- Covers the nut at the centre of a wind rotor, as its decorative middle, and comes off for repairs.
- Datum: front face of the rotor's wooden hub, on the shaft axis.
- Under it are an M3 nut, 6.4 mm over its corners, and the shaft's end, 3.6 mm proud of the datum.
- The hub is 9 mm thick, with 1.4 mm pilot holes 8 mm either side of the axis, for 2.2 × 13 screws with 4.2 mm heads.
- Four metal blades lie on the same face and start 16 mm from the axis.
- It turns with the rotor; wind presses on it lightly. Damp air.
- Quantity: 200 a year.

I picture a big button or a flower at the rotor's centre. White acetal suits it: it needs no paint, ignores damp and turns well from bar.

At 30 mm across, the cap stops 1 mm short of the blades. It is 7 mm thick. A recess in the back, 7 mm wide and 4 mm deep, clears the nut and the shaft's end. A 24 mm dish in the front, 1.5 mm deep, leaves a raised rim and still 1.5 mm of plastic over the recess.

Two 2.4 mm holes match the hub's pilots. The screws pass 5.5 mm of cap and go 7.5 mm into the 9 mm hub, so they don't come out behind. Ten shallow petals, 0.4 mm deep, are milled round the dish every 30 degrees, leaving out the two places where the screw heads sit. The front edge is rounded to 1.5 mm.

The part in CadQuery (millimetres):

```python
"""Cap."""

import math

import cadquery as cq

TAB_SCREW = (2.2, 13)
SCREW_PLAY = 0.2
CAP_D, CAP_T, CAP_EDGE, CAP_DISH_D, CAP_DISH = 30, 7, 1.5, 24, 1.5
CAP_RECESS_D, CAP_RECESS = 7, 4  # over the front nut
PETAL_FROM, PETAL_TO, PETAL_BALL, PETAL_DEPTH = 5.5, 10, 4, 0.4
PETAL_Z = CAP_T - CAP_DISH - PETAL_DEPTH + PETAL_BALL / 2
PETAL_ANGLES = [a for a in range(0, 360, 30) if a % 180]
CAP_SCREWS = (-8, 8)

cap = (
    cq.Workplane("XY")
    .circle(CAP_D / 2)
    .extrude(CAP_T)
    .edges(">Z")
    .fillet(CAP_EDGE)
    .faces(">Z")
    .workplane(origin=(0, 0, 0))
    .hole(CAP_DISH_D, CAP_DISH)
    .faces("<Z")
    .workplane(origin=(0, 0, 0))
    .hole(CAP_RECESS_D, CAP_RECESS)
)

r = PETAL_BALL / 2
k = r * math.sqrt(0.5)
petal = (
    cq.Workplane("XY")
    .moveTo(PETAL_FROM - r, 0)
    .threePointArc((PETAL_FROM - k, k), (PETAL_FROM, r))
    .lineTo(PETAL_TO, r)
    .threePointArc((PETAL_TO + k, k), (PETAL_TO + r, 0))
    .close()
    .revolve(360, (0, 0), (1, 0))
    .translate((0, 0, PETAL_Z))
)
for a in PETAL_ANGLES:
    cap = cap.cut(petal.rotate((0, 0, 0), (0, 0, 1), a))

screws = (
    cq.Workplane("XY")
    .pushPoints([(x, 0) for x in CAP_SCREWS])
    .circle((TAB_SCREW[0] + SCREW_PLAY) / 2)
    .extrude(CAP_T)
)

result = cap.cut(screws)
```
